- Joins the four positive plates of a lead-acid cell and passes their current to the next cell through a plastic partition.
- Datum: centre of the strap's underside, with the partition's mid-plane 20.6 mm away.
- Four plate lugs, 18 mm wide and 2 mm thick, stand 2.5 mm above the datum plane at 8.96 mm pitch.
- The cell is 39.8 mm across at this height.
- The partition is 1.1 mm thick and ends 17 mm above the datum. A notch 11 mm wide in its top edge has a round foot, centred 16 mm above the datum. A mating piece comes up to the notch from the far side, and the two meet at the mid-plane.
- A box in the lid closes over the joint: 19 mm wide, reaching 8 mm from the mid-plane, with its roof 28 mm above the datum.
- Current: 45 A lasting. Acid vapour.
- 250,000 a year.

Lead-tin, gravity cast straight onto the upturned lugs, makes the bar and joins the four plates in one step. Draft of 1.5 degrees and 1.5 mm radii let it leave the mould.

The bar is 39.2 x 24 x 5 mm, which leaves 0.3 mm to the cell wall at each end. From the end next to the partition rises a tab 17 mm wide, 24 mm high from the bar's underside and nearly 6 mm thick at its root, small enough for the lid's box to pass over.

The tab is cast plain and shaped by resistance welding. An 8 mm electrode dents its back by about 2.2 mm, and the displaced lead forms a 10 mm button that reaches the partition's mid-plane and meets its partner. The button has 79 mm², so 45 A runs at 0.57 A/mm². The tab's own section is about 85 mm², so neither is a bottleneck.

The part in CadQuery (millimetres):

```python
"""Positive strap."""

from math import radians, tan
import cadquery as cq

draft = 0.5
cell_pitch = 41.2  # from one partition's mid-plane to the next
rim_z = 194
floor = 3.5
partition = 1.1
weld_z = 193
weld_d = 10
positives = 4
plate_h = 166
plate_r = 1
pos_t, neg_t, pos_grid_t = 2.8, 1.6, 2  # pasted plates at their top edges, and bare grid
lug_w, lug_in = 18, 2.5
mat_t = 1.5
strap_z, strap_l, strap_w, strap_t, cast_draft = 177, 39.2, 24, 5, 1.5
tab_t, tab_w, tab_h, cast_r = 6, 17, 24, 1.5
electrode_d = 8
plate_top = floor + mat_t + plate_h
plates = 2 * positives + 1
plate_taper = 2 * draft / plates
group_t = cell_pitch - partition - 2 * (rim_z - plate_top) * tan(radians(draft))
squeezed_t = (group_t - positives * (pos_t + neg_t) - neg_t) / (2 * plates)
plate_pitch = pos_t + neg_t + 4 * squeezed_t
pos_xs = [(i - (positives - 1) / 2) * plate_pitch for i in range(positives)]
lug_h = strap_z + lug_in - plate_top


def block(size, radius, start, end, taper):
    """A rounded block that narrows from the height start to the height end."""
    profile = cq.Sketch().rect(*size).vertices().fillet(radius)
    return cq.Workplane("XY", origin=(0, 0, start)).placeSketch(profile).extrude(end - start, taper=taper)


def fanned(dx):
    """The top edge of a plate in its group; the tapered plates stack with parallel gaps."""
    return cq.Location((dx, 0, 0), (0, 1, 0), 2 * plate_taper * dx / plate_pitch)


def lugs():
    """The lugs of a cell's positive grids, seen from their strap."""
    lug = (
        cq.Workplane("XY")
        .box(pos_grid_t, lug_w, lug_h, centered=(True, True, False))
        .edges("|X")
        .fillet(plate_r)
        .val()
    )
    return [lug.moved(cq.Location((0, 0, plate_top - strap_z)) * fanned(dx)) for dx in pos_xs]


def strap():
    """A bar as cast on the lugs, with an upright tab toward the next cell."""
    root = tab_t - strap_l / 2
    relief = (
        cq.Sketch()
        .polygon([
            (root, strap_t),
            (root - tab_h * tan(radians(cast_draft)), strap_t + tab_h),
            (strap_l, strap_t + tab_h),
            (strap_l, strap_t),
            (root, strap_t),
        ])
        .vertices()
        .fillet(cast_r)
    )
    part = (
        block((strap_l, strap_w), cast_r, 0, strap_t, cast_draft)
        .union(block((strap_l, tab_w), cast_r, 0, tab_h, cast_draft))
        .cut(cq.Workplane("XZ").placeSketch(relief).extrude(strap_w, both=True))
    )
    for lug in lugs():
        part = part.cut(lug)
    return part


def welded_strap():
    """The welder's electrode dents the tab and pushes a button half way through the partition."""
    lean = tan(radians(cast_draft))
    face = strap_l / 2 - (weld_z - strap_z) * lean
    back = strap_l / 2 - tab_t + (weld_z - strap_z - strap_t) * lean
    dent = (cell_pitch / 2 - face) * (weld_d / electrode_d) ** 2
    button = (
        cq.Workplane("YZ", origin=(-cell_pitch / 2, 0, weld_z - strap_z))
        .circle(weld_d / 2)
        .extrude(tab_t / 2)
    )
    electrode = (
        cq.Workplane("YZ", origin=(-(back + dent), 0, weld_z - strap_z))
        .circle(electrode_d / 2)
        .extrude(tab_t / 2)
    )
    return strap().union(button).cut(electrode)


result = welded_strap()
```
